This is the face of a vacuum gripper that touches drilled circuit boards. It must hold 1.2 kg face down at −60 kPa with a factor of 1.75, and lose at most 10 % of its grip to one 3 mm hole.

Datum: centre of the pad's back, z toward the board.
- It encloses a metal insert, 40.8 × 28.8 × 1.2 mm, R1, from z = 0.5. Its 2.1 mm air holes stand in columns every 4.5 mm (x = −18 to 18) and rows every 4.1 mm (y = −12.3 to 12.3); rows ±4.1 and ±12.3 shifted +0.5 in x, the others −0.5.
- Screws replace air holes at (−14, ±8.2) and (13, ±8.2): heads 3 mm wide, from z = 1.7 to 3.6, bearing on the insert. Behind them 3.6 mm posts meet it when the pad sinks 0.7 mm.
- Foam behind has a 2 mm hole per air way; these joints must be airtight. Each hole leads to a valve of its own, which shuts when its air way is left open.
- A 1.5 mm pin at (6.25, 6.6) reaches z = 1.6 at rest. The insert's hole there is 1.8 mm.
- Yearly need: 1,000.

The insert has 59 air holes, so I put a cup on each. A 3.4 mm lip seals on a 2.9 mm circle; 59 of them cover 390 mm² and hold 23.4 N at −60 kPa, twice the load. A 3 mm hole reaches three lips at most, 5 %.

Silicone of 45 Shore A is soft enough for lips 0.25 mm thick. Compression moulding forms all the cups round the insert at once. The lips flare from a 2.2 mm neck, so they turn to follow the board, and they strip from the tool by their own stretch.

The pad is 3 mm thick and the cups stand 3 mm above it, which puts the screw heads 2.4 mm below the lips. A raised ring surrounds each head. At the back, tapered nipples, 2.2 mm at the root, plug the foam's holes. Reliefs of 4 mm bare the insert for the posts. The pin's pocket is 2.5 mm deep, enough for 1.6 mm plus the stroke, and 1.7 mm wide, so that its core pin passes the insert.

The part in FreeCAD (millimetres):

```python
"""Cup pad."""

import math

import FreeCAD as App
import Part
from FreeCAD import Vector

COLUMNS, ROWS = 9, 7
PITCH_X, PITCH_Y, STAGGER = 4.5, 4.1, 1
SCREW_COLUMNS, SCREW_ROWS = (1, 7), (1, 5)
KEY_X, KEY_Y = 6.25, 6.6
KEY_HOLE_D, KEY_POCKET_DEPTH = 1.8, 2.5  # clears the pin over the pad's whole stroke
KEY_POCKET_D = 1.7  # in the pad: the core pin that forms it passes the stiffener's laser-cut key hole
SKIRT_L, SKIRT_W, SKIRT_R, SKIRT_H = 42.4, 30.4, 1.2, 1.5
PAD_T, PAD_STEP, PAD_BLEND, PAD_EDGE_R = 3, 0.4, 0.5, 0.2
CUP_H, STEM_D, STEM_H, NECK_D, NECK_H = 3, 2.6, 1.6, 2.2, 2.1
LIP_D, LIP_T, CUP_DEPTH, CUP_BORE = 3.4, 0.25, 0.6, 1
CUP_BORE_BACK = 1.1
RING_D, RING_BORE, RING_H = 4.6, 3.2, 0.5  # raised round each screw head
BACK_SKIN = 0.5  # silicone behind the stiffener, tied to the face through its 59 holes and round its edge
NIPPLE_D, NIPPLE_TIP_D, NIPPLE_H = 2.2, 1.8, 1  # plugs each hole of the foam
POST_RELIEF_D = 4  # bares the stiffener where it meets a post
STIFFENER_L, STIFFENER_W, STIFFENER_R, STIFFENER_T = 40.8, 28.8, 1, 1.2
STIFFENER_HOLE_D = 2.1  # lined with silicone


def place(column, row):
    return (column - (COLUMNS - 1) / 2) * PITCH_X + (-1) ** row * STAGGER / 2, (row - (ROWS - 1) / 2) * PITCH_Y


SCREWS = [place(c, r) for r in SCREW_ROWS for c in SCREW_COLUMNS]
CELLS = [place(c, r) for r in range(ROWS) for c in range(COLUMNS) if place(c, r) not in SCREWS]
KEY = (KEY_X, KEY_Y)


def rounded_box(length, width, radius, height, z=0):
    """A box centred on the Z axis, standing on z, with rounded upright edges."""
    box = Part.makeBox(length, width, height, Vector(-length / 2, -width / 2, z))
    return box.makeFillet(radius, [e for e in box.Edges if e.BoundBox.ZLength > height / 2])


def edges_at(shape, *heights):
    """The edges whose centres lie at one of the heights."""
    return [e for e in shape.Edges if any(abs(e.CenterOfMass.z - h) < 1e-4 for h in heights)]


def copies(shape, points, z=0):
    return [shape.translated(Vector(x, y, z)) for x, y in points]


def cup():
    """One cup on Z = 0: stem, rounded shoulder, neck and flared lip."""
    outline = Part.makePolygon([Vector(x, 0, z) for x, z in (
        (NECK_D / 2, NECK_H), (LIP_D / 2, CUP_H - LIP_T), (LIP_D / 2, CUP_H), (LIP_D / 2 - LIP_T, CUP_H),
        (CUP_BORE / 2, CUP_H - CUP_DEPTH), (0, CUP_H - CUP_DEPTH), (0, 0), (STEM_D / 2, 0), (STEM_D / 2, STEM_H))])
    # The shoulder leaves the stem upright
    dx, dz = (STEM_D - NECK_D) / 2, NECK_H - STEM_H
    radius = (dx ** 2 + dz ** 2) / (2 * dx)
    half = math.atan2(dx, dz)
    middle = Vector(STEM_D / 2 - radius * (1 - math.cos(half)), 0, STEM_H + radius * math.sin(half))
    shoulder = Part.Arc(Vector(STEM_D / 2, 0, STEM_H), middle, Vector(NECK_D / 2, 0, NECK_H)).toShape()
    face = Part.Face(Part.Wire(outline.Edges + [shoulder]))
    return face.revolve(Vector(0, 0, 0), Vector(0, 0, 1), 360)


def cup_bore():
    """The air way of one cup, widening toward the pad's back"""
    return Part.makeCone(CUP_BORE_BACK / 2, CUP_BORE / 2, NIPPLE_H + PAD_T + CUP_H - CUP_DEPTH, Vector(0, 0, -NIPPLE_H))


def cup_nipple():
    """Stands behind a cup in its hole of the foam, which the vacuum draws tight on it"""
    return Part.makeCone(NIPPLE_TIP_D / 2, NIPPLE_D / 2, NIPPLE_H, Vector(0, 0, -NIPPLE_H))


one, nipple, bore = cup(), cup_nipple(), cup_bore()

# Skirt, step and raised face
pad = rounded_box(SKIRT_L, SKIRT_W, SKIRT_R, SKIRT_H + PAD_STEP)
pad = pad.makeChamfer(PAD_STEP, edges_at(pad, SKIRT_H + PAD_STEP))
top = max(pad.Faces, key=lambda f: f.CenterOfMass.z)
pad = pad.fuse(top.extrude(Vector(0, 0, PAD_T - SKIRT_H - PAD_STEP)))
pad = pad.makeFillet(PAD_BLEND, edges_at(pad, SKIRT_H, SKIRT_H + PAD_STEP))
pad = pad.makeFillet(PAD_EDGE_R, edges_at(pad, PAD_T))

# Room of the stiffener, shut in on both faces
room = rounded_box(STIFFENER_L, STIFFENER_W, STIFFENER_R, STIFFENER_T, BACK_SKIN)
room = room.cut(copies(Part.makeCylinder(STIFFENER_HOLE_D / 2, PAD_T), CELLS)
                + copies(Part.makeCylinder(KEY_HOLE_D / 2, PAD_T), [KEY]))
pad = pad.cut(room)

pad = pad.fuse(copies(Part.makeCylinder(RING_D / 2, RING_H), SCREWS, PAD_T))
pad = pad.makeFillet(PAD_EDGE_R, edges_at(pad, PAD_T + RING_H))
pad = pad.cut(copies(Part.makeCylinder(RING_BORE / 2, PAD_T + RING_H + 2), SCREWS, -1))
pad = pad.fuse(copies(one, CELLS, PAD_T))

# Back: reliefs for the posts, the key pin's blind pocket, and the nipples
pad = pad.cut(copies(Part.makeCylinder(POST_RELIEF_D / 2, BACK_SKIN), SCREWS))
pad = pad.cut(copies(Part.makeCylinder(KEY_POCKET_D / 2, KEY_POCKET_DEPTH), [KEY]))
pad = pad.fuse(copies(nipple, CELLS))
pad = pad.cut(copies(bore, CELLS))

result = pad
Part.show(result)
```
